Between each pair of neighbouring rollers in a crossed roller bearing we need something to stop them rubbing, 44 to a bearing and 66,000 a year. The rollers are 5 mm thick and 4.9 mm long, their axes stand square to each other, and along the shortest line between them 1.12 mm is free; the track round them is a square tunnel 5 mm across its flats. The row turns slowly in grease, below 72 rpm, the spacers only get pushed along, and the last roller must still find room to drop in.

Neighbouring rollers lie square to each other, so the spacer is a short cylinder with a saddle in each end, one turned 90° from the other. Each saddle has the roller's 2.5 mm radius, which keeps the spacer upright without a cage.

The web between the saddles is 1.05 mm. That leaves 0.07 mm per gap, about 3 mm round the whole row, and the row can close up for the last roller. At 4 mm diameter it stays clear of the track's flats, so only rollers touch it.

PA6 slides well on greased steel, and 66,000 a year pay for a mould. It parts between the two saddles. The gate is on the rim, 45° from both saddle axes, so its scar faces a corner of the track instead of a flat.

CAD program (CadQuery, mm):

```python
"""Roller spacer. A saddle on each side, square to each other like the rollers."""

import cadquery as cq

ROLLER_D = 5
ROLLER_LENGTH = 4.9
SPACER_D, SPACER_LENGTH, SPACER_WEB = 4, 2.4, 1.05
SADDLE_ANGLE = 45  # from the spacer's gate on +X, whose scar so faces a free corner of the track

reach = (ROLLER_D + SPACER_WEB) / 2
upper_roller = (
    cq.Workplane("YZ", origin=(0, 0, reach))
    .circle(ROLLER_D / 2)
    .extrude(ROLLER_LENGTH / 2, both=True)
    .rotate((0, 0, 0), (0, 0, 1), SADDLE_ANGLE)
)
lower_roller = (
    cq.Workplane("XZ", origin=(0, 0, -reach))
    .circle(ROLLER_D / 2)
    .extrude(ROLLER_LENGTH / 2, both=True)
    .rotate((0, 0, 0), (0, 0, 1), SADDLE_ANGLE)
)
spacer = (
    cq.Workplane("XY")
    .cylinder(SPACER_LENGTH, SPACER_D / 2)
    .cut(upper_roller)
    .cut(lower_roller)
)

result = spacer
```
